The table tops a slide's carriage, with x across, y from its middle and z from the machine bed: payloads bolt on at z 116 with M8 at (±65, ±54) and 8 mm pins at (±65, 0), and roll puts 6,985 N up on one row and down on the other. It sits on a saddle at z 80 (M6 at x ±30, y 0 and ±36; 10 mm dowels at (-15, 52) and (15, -52)), reaches through an 80 mm slot in covers with tops at z 91, and lets a dust strip 97 wide pass at z 104, guided by four rollers 106 long, on 5 mm pins at y ±72 and ±112, z 98. It also holds a sheet cover 149 wide (M5 at y ±87, z 100.5), a sensor flag on the left (M4 at y ±32, z 106) and grease nipples on the right that feed saddle ports at (21, -32), (±30, ±46); buffers stop it at y ±64; 800 a year.

Payload above and strip through the middle give a trough: a neck, a deck and two pads. One 6063-T6 profile has all three, so no joint lies between payload and saddle except the bolted seat. The pads are faced last, with the table on its finished seat, so they are parallel to it.

The neck is 76 mm wide and has 2 mm each side in the slot. The deck lies from z 92.5 to 102.5, over the covers and under the strip. Roll bends it beside the neck: 6,985 N × 27 mm on a section 128 x 10 mm is 88 MPa, about half of what the alloy bears.

Beyond y ±64 the middle is milled away, which leaves four horns for the rollers' pins and the sheet cover. The pins' holes are reamed, with a shallow seat on the outside. Grease runs through drillings from the right side into grooves in the underside, which the saddle closes. The dowels' holes lie within a 0.02 mm zone, because they carry yaw.

The part in FreeCAD (millimetres):

```python
"""Table."""

import math

import FreeCAD as App
import Part
from FreeCAD import Vector

UP = (0, 0, 1)
DOWN = (0, 0, -1)
LEFT = (-1, 0, 0)
RIGHT = (1, 0, 0)
SIDES = (-1, 1)
DRILL_POINT = 140
REAM_STOCK = 0.2
MOUTH = 0.3  # chamfer of tapped and reamed holes
STOCK = 0.5  # left on an extrusion where it is milled
HEIGHT = 91
BLOCK_Y = 41
STRIP_RISE = 13
NUT_PORT_X = 21
NECK_X = 38
NECK_TOP = 80
TABLE_X, PAD_X, PAD_L, PAD_TOP, PAD_HOLE_X, PAD_HOLE_Y = 75, 52, 128, 116, 65, 54
DECK_Z, DECK_TOP = 92.5, 102.5
TABLE_L, HORN_TOP, HORN_R, BAY_X = 238, 112, 4.5, 54.5  # four horns carry the rollers and the cover
REST_W, REST_Z, REST_T = 2.5, 113, 2  # a lip on each pad backs the cover's edge
TABLE_SCREW_X, TABLE_SCREW_Y, TABLE_DOWEL_X, TABLE_DOWEL_Y = 30, 36, 15, 52  # the dowels carry the yaw moment, and sit deeper in the saddle
ROLLER_D = 12
LIFT_Y = 72
PRESS_Y = 112
PIN_D = 5
PIN_SEAT_D = 8
PIN_SEAT_DEPTH = 1.5
SHEET_T = 1.5
LID_W = 149
LID_SCREW_Y = 87
LID_SCREW_Z = 100.5
HORN_X = LID_W / 2 - SHEET_T
FLAG_SCREW_Y = 32
FLAG_SCREW_Z = 106
ROLLER_Z = HEIGHT + STRIP_RISE - ROLLER_D / 2  # all four run 1 above the side covers; the pressing ones bear on the arch's foot
ROLLERS = [(y, ROLLER_Z) for y in (-LIFT_Y, LIFT_Y, -PRESS_Y, PRESS_Y)]
NIPPLE_Y, NIPPLE_Z, FEED_X = 12, 99, 33
GALLERY_D = 4
GROOVE_W = 3
GROOVE_DEPTH = 1.5
DROP_X, DROP_Y, BRANCH_X = 30, 46, 20  # down through the saddle to the blocks
NUT_DROP_Y = -32
NUT_TURN_X = 15
TABLE_GROOVES = [[(FEED_X, -NIPPLE_Y), (NUT_TURN_X, -NIPPLE_Y), (NUT_PORT_X, NUT_DROP_Y)],
                 [(FEED_X, NIPPLE_Y), (NIPPLE_Y, NIPPLE_Y), (0, 0)],
                 [(0, -BLOCK_Y), (0, BLOCK_Y)],
                 *[[(-DROP_X, end * DROP_Y), (-BRANCH_X, end * BLOCK_Y), (BRANCH_X, end * BLOCK_Y), (DROP_X, end * DROP_Y)] for end in SIDES]]


def rows(x, ys, z):
    """Two rows of places, at -x and +x: up the one and down the other."""
    return [(-x, y, z) for y in ys] + [(x, y, z) for y in reversed(ys)]


def flipped(corners):
    return [(-x, *rest) for x, *rest in reversed(corners)]


def both(half):
    """A symmetric outline from its right half."""
    return half + flipped(half)


TABLE_SECTION = both([(NECK_X, NECK_TOP - STOCK, 1.5), (NECK_X, DECK_Z, 1), (TABLE_X, DECK_Z), (TABLE_X, PAD_TOP + STOCK), (PAD_X, PAD_TOP + STOCK),
                      (PAD_X, REST_Z), (PAD_X - REST_W, REST_Z), (PAD_X - REST_W, REST_Z - REST_T), (PAD_X, REST_Z - REST_T - REST_W), (PAD_X, DECK_TOP, 1)])


def outline(corners, upright=True):
    """A face through the corners, rounded where they give a radius; upright in XZ, or else flat in XY."""
    def point(x, y):
        return Vector(x, 0, y) if upright else Vector(x, y, 0)

    places = [point(*c[:2]) for c in corners]
    spans = []  # each corner's point, or the start, middle and end of its arc
    for i, (corner, place) in enumerate(zip(corners, places)):
        if len(corner) == 2:
            spans.append([place])
            continue
        radius = corner[2]
        back = (places[i - 1] - place).normalize()
        ahead = (places[(i + 1) % len(places)] - place).normalize()
        inward = (back + ahead).normalize()
        half = back.getAngle(ahead) / 2
        reach = radius / math.tan(half)
        spans.append([place + back * reach, place + inward * (radius / math.sin(half) - radius), place + ahead * reach])
    edges = []
    for i, span in enumerate(spans):
        edges.append(Part.LineSegment(spans[i - 1][-1], span[0]).toShape())
        if len(span) == 3:
            edges.append(Part.Arc(*span).toShape())
    return Part.Face(Part.Wire(edges))


def turned(corners):
    """A solid of revolution about z, from corners (radius, z)."""
    return outline(corners).revolve(Vector(0, 0, 0), Vector(0, 0, 1), 360)


def tap_drill(d, pitch):
    return round(d - pitch, 1)


def point_length(r):
    """The length of the drill's point."""
    return r / math.tan(math.radians(DRILL_POINT / 2))


# What one hole takes away; its mouth is at z = 0.
def tapped(d, pitch, thread, drilled):
    """Depth of the thread and of the drilled hole."""
    r, core = d / 2, tap_drill(d, pitch) / 2
    return turned([(0, 0), (r + MOUTH, 0), (r, -MOUTH), (r, -thread), (core, -thread), (core, -drilled), (0, -drilled - point_length(core))])


def reamed(d, depth, drilled=None):
    """Reamed to depth, in a deeper drilled hole if one is given."""
    r, core = d / 2, (d - REAM_STOCK) / 2
    if drilled is None:
        end = [(0, -depth)]
    else:
        end = [(core, -depth), (core, -drilled), (0, -drilled - point_length(core))]
    return turned([(0, 0), (r + MOUTH, 0), (r, -MOUTH), (r, -depth), *end])


def drilled(d, depth):
    """Blind, with the drill's point."""
    r = d / 2
    return turned([(0, 0), (r, 0), (r, -depth), (0, -depth - point_length(r))])


def clearance(d, depth, head_d, head_depth):
    """With a counterbore."""
    r, head_r = d / 2, head_d / 2
    return turned([(0, 0), (head_r, 0), (head_r, -head_depth), (r, -head_depth), (r, -depth - STOCK), (0, -depth - STOCK)])


def at(point, way=UP):
    """A place whose z looks along way."""
    return App.Placement(Vector(*point), App.Rotation(Vector(0, 0, 1), Vector(*way)))


def drill(part, tool, way, points):
    """Cuts a pattern of holes in the part; the mouths look along way."""
    return part.cut([tool.transformed(at(p, way).toMatrix()) for p in points])


def block(xs, ys, zs):
    """A box between the given coordinates."""
    return Part.makeBox(*[abs(b - a) for a, b in (xs, ys, zs)], Vector(min(xs), min(ys), min(zs)))


def rod(d, length, point, way):
    """A cylinder that starts at point and runs along way."""
    return Part.makeCylinder(d / 2, length, Vector(*point), Vector(*way))


def slot(a, b, width, z):
    """A flat face with round ends about a and b."""
    a, b = Vector(*a, z), Vector(*b, z)
    along = (b - a).normalize() * (width / 2)
    across = Vector(-along.y, along.x, 0)
    return Part.Face(Part.Wire([
        Part.LineSegment(a - across, b - across).toShape(),
        Part.Arc(b - across, b + along, b + across).toShape(),
        Part.LineSegment(b + across, a + across).toShape(),
        Part.Arc(a + across, a - along, a - across).toShape(),
    ]))


def cut_grooves(part, paths, width, z):
    """Cuts grease grooves along paths (x, y) in a face that looks down at the height z."""
    for path in paths:
        for a, b in zip(path, path[1:]):
            part = part.cut(slot(a, b, width, z).extrude(Vector(0, 0, GROOVE_DEPTH)))
    return part


def table_bay(end):
    """The opening between two horns, in which a lifting and a pressing roller lie."""
    return both([(BAY_X, end * TABLE_L), (BAY_X, end * PAD_L / 2, HORN_R)])


whole = (-TABLE_L / 2, TABLE_L / 2)
table = outline(TABLE_SECTION).extrude(Vector(0, TABLE_L, 0)).translated(Vector(0, -TABLE_L / 2, 0))
table = table.cut(block((-TABLE_X, TABLE_X), whole, (PAD_TOP, PAD_TOP + STOCK)))
table = table.cut(block((-NECK_X, NECK_X), whole, (NECK_TOP - STOCK, NECK_TOP)))
for end in SIDES:
    horns = (end * PAD_L / 2, end * TABLE_L / 2)
    bay = outline(table_bay(end), upright=False).extrude(Vector(0, 0, PAD_TOP - NECK_TOP))
    table = table.cut(bay.translated(Vector(0, 0, NECK_TOP)))
    table = table.cut(block((-TABLE_X, TABLE_X), horns, (HORN_TOP, PAD_TOP)))
    for side in SIDES:
        table = table.cut(block((side * HORN_X, side * TABLE_X), horns, (DECK_Z, PAD_TOP)))
table = table.removeSplitter()

# screws and dowels to the saddle
table = drill(table, clearance(6.6, DECK_TOP - NECK_TOP, 11, 6.5), UP, rows(TABLE_SCREW_X, [-TABLE_SCREW_Y, 0, TABLE_SCREW_Y], DECK_TOP))
table = drill(table, reamed(10, 11, 13), DOWN, [(s * TABLE_DOWEL_X, -s * TABLE_DOWEL_Y, NECK_TOP) for s in SIDES])

# pads
table = drill(table, tapped(8, 1.25, 16, 19), UP, rows(PAD_HOLE_X, [-PAD_HOLE_Y, PAD_HOLE_Y], PAD_TOP))
table = drill(table, reamed(8, 12, 14), UP, rows(PAD_HOLE_X, [0], PAD_TOP))

# flag
table = drill(table, tapped(4, 0.7, 11.5, 14), LEFT, [(-TABLE_X, e * FLAG_SCREW_Y, FLAG_SCREW_Z) for e in SIDES])

# roller pins and lid screws in the horns
for s in SIDES:
    way = (s, 0, 0)
    pins = [(s * (HORN_X - PIN_SEAT_DEPTH), y, z) for y, z in sorted(ROLLERS)]
    table = drill(table, reamed(PIN_D, HORN_X - PIN_SEAT_DEPTH - BAY_X), way, pins)
    table = table.cut([rod(PIN_SEAT_D, PIN_SEAT_DEPTH, point, way) for point in pins])
    table = drill(table, tapped(5, 0.8, 12, 15), way, [(s * HORN_X, e * LID_SCREW_Y, LID_SCREW_Z) for e in SIDES])

# grease nipples, galleries, feeds and grooves
nipples = [(TABLE_X, e * NIPPLE_Y, NIPPLE_Z) for e in SIDES]
table = drill(table, tapped(6, 1, 7, 9), RIGHT, nipples)
table = drill(table, drilled(GALLERY_D, TABLE_X - FEED_X + 2), RIGHT, nipples)
table = drill(table, drilled(GROOVE_W, NIPPLE_Z - NECK_TOP), DOWN, [(FEED_X, e * NIPPLE_Y, NECK_TOP) for e in SIDES])
table = cut_grooves(table, TABLE_GROOVES, GROOVE_W, NECK_TOP)

result = table.removeSplitter()
Part.show(result)
```
